- Turns a rotor blade's grip in pitch when a control rod pushes it.
- Datum: r along the blade's pitch axis from the mast; x square to it, toward the leading edge. All points below lie in one plane.
- Grip: a flat at x 33, 23 wide and centred 2.8 off this plane, from r 122 outward. M6 threads at r 134 and 162, 9 deep.
- Rod end: ball centre at x 66, r 0. Its M6 screw lies along r, and it needs a face 7.5 from the ball's centre.
- Keep clear of the grip, radius 38 up to r 117, and of the hub, x 38 up to r 63.
- The rod pushes and pulls with 500 N square to the plane, once a turn at 1,050 rpm.
- Twenty a year.

The rod's ball sits well inboard of the only place where the horn can be fixed, so the part is a long arm loaded every turn. I mill it from 7075 plate for its strength against fatigue.

The arm is 14 by 20 mm, the greater size along the load. At the first screw hole it sees 500 N × 134 mm / 1,125 mm³ = 60 MPa. It runs at x 59 to 73, well clear of the grip, then bends in to a 17.5 mm thick pad, with 20 mm radii where the arm turns. The pad overhangs the grip's flat by about 1 mm on one side, which does no harm. The end face at r 7.5 has an M6 thread, 12 mm deep, for the rod end.

The arm is thinnest just before the pad, where 13 mm is left between the two corners. There it sees 500 N × 119 mm / 867 mm³ = 69 MPa in bending. The load also twists it with 500 N × 40 mm = 20 N m, which adds about 22 MPa of shear, and together they count as √(69² + 3 × 22²) = 79 MPa. Polished 7075 stands about 160 MPa for 500 million turns, so half of that is left for the milled surface and the corners. A horn of 16 mm along the load, with a 12.5 mm pad, would have only 8.9 mm there. It would see 149 MPa in bending, or 198 MPa with the twist, and crack.

The two M6 × 25 screws can't hold the horn still by themselves. They are 28 mm apart, and the load puts up to 2.9 kN across one of them. Friction may hold only 1.2 kN, so the horn could shift within its 6.6 mm holes. The ball would then move 3.2 mm either way, almost 3° of blade pitch. One dowel would not cure that, as the horn could still turn about it: with the dowel midway, the screws' friction holds 2 × 1.2 kN × 14 mm = 34 N m, and the load turns with 500 N × 148 mm = 74 N m. So the horn has two hardened dowels, 6 × 24 mm, at r 142 and 154, in holes reamed through the pad and 8 mm into the grip. Even without friction the worse one takes 500 N × 154 / 12 = 6.4 kN, which is 134 MPa on the grip's hole. The pad then sees 500 N × 142 mm / 1,135 mm³ = 63 MPa at that dowel.

The brief's grip has no holes for the dowels, so I ask its designer for them: two of 6 mm, 8 mm deep, in line with the threads. They are reamed together with the horn's. For that the horn is screwed on and clamped, and the screws come out again, as their heads reach to the edges of the dowels' holes. The dowels are set before the screws go back, with retaining compound, 1.5 mm below the pad's face, to clear the screws' heads. The horn must not fly without them.

The model, in FreeCAD:

```python
"""Horn. Its y is the brief's r, and z = 0 is the plane of the brief's points."""

import math
import FreeCAD as App
import Part
from FreeCAD import Vector


def sind(a):
    return math.sin(math.radians(a))


def tand(a):
    return math.tan(math.radians(a))


X = Vector(1, 0, 0)
Y = Vector(0, 1, 0)
Z = Vector(0, 0, 1)
PITCH = {3: 0.5, 4: 0.7, 5: 0.8, 6: 1, 8: 1.25, 10: 1.5, 12: 1.75}
CLEAR = {3: 3.4, 4: 4.5, 5: 5.5, 6: 6.6, 8: 9, 10: 11}
TAP_DRILL = {3: 2.5, 4: 3.3, 5: 4.2, 6: 5, 8: 6.8, 10: 8.5, 12: 10.2}
THROUGH = 600


def outline(points, z=0):
    """A flat face at height z from (x, y) or (x, y, corner radius)."""
    spots, edges, arcs = [Vector(p[0], p[1], z) for p in points], [], []
    for k, (p, spot) in enumerate(zip(points, spots)):
        if len(p) < 3:
            arcs.append((spot, None, spot))
            continue
        r = p[2]
        a = (spots[k - 1] - spot).normalize()
        b = (spots[(k + 1) % len(spots)] - spot).normalize()
        half = math.degrees(a.getAngle(b)) / 2
        mid = spot + (a + b).normalize() * (r / sind(half) - r)
        arcs.append((spot + a * (r / tand(half)), mid, spot + b * (r / tand(half))))
    for (start, mid, end), after in zip(arcs, arcs[1:] + arcs[:1]):
        if mid is not None:
            edges.append(Part.Arc(start, mid, end).toShape())
        if (after[0] - end).Length > 1e-6:
            edges.append(Part.makeLine(end, after[0]))
    return Part.Face(Part.Wire(edges))


def holes(spots, d):
    """Plain holes along x, right through, at the given r."""
    return [Part.makeCylinder(d / 2, THROUGH * 2, Vector(-THROUGH, r, 0), X) for r in spots]


def tapped(spot, size, depth, direction):
    """A blind thread from the spot into the part, drilled three pitches deeper."""
    core, floor = TAP_DRILL[size], depth + 3 * PITCH[size]
    return [
        Part.makeCylinder(size / 2, depth, spot, direction),
        Part.makeCylinder(core / 2, floor, spot, direction),
        Part.makeCone(core / 2, 0, core / 2 / tand(59), spot + direction * floor, direction),
    ]


def swung(point, angle):
    p = App.Rotation(Z, angle).multVec(Vector(point[0], point[1], 0))
    return p.x, p.y


BALL_OFF = 7.5
HORN_R = 65
UNDERSLING = 12
BLADE_PITCH = 8
HORN_BALL, HORN_T, HORN_SEAT, HORN_PAD, HORN_SCREWS = swung((HORN_R, UNDERSLING), -BLADE_PITCH), 20, 33, 17.5, (134, 162)
HORN_DOWELS = (142, 154)  # they keep the horn from slipping on the grip

c, pad, last = HORN_BALL[0], HORN_SEAT + HORN_PAD, HORN_SCREWS[1] + 8
profile = outline([(HORN_SEAT, last), (pad, last, 2), (pad, 127, 4), (c + 7, 104, 20), (c + 7, BALL_OFF, 2), (c - 7, BALL_OFF, 2), (c - 7, 84, 20), (40, 112, 6), (40, 121, 4), (HORN_SEAT, 125)], -HORN_T / 2)
part = profile.extrude(Z * HORN_T)
part = part.cut(holes(HORN_SCREWS, CLEAR[6]))
part = part.cut(holes(HORN_DOWELS, 6))  # reamed together with the grip's
part = part.cut(tapped(Vector(c, BALL_OFF, 0), 6, 12, Y))

result = part
Part.show(result)
```
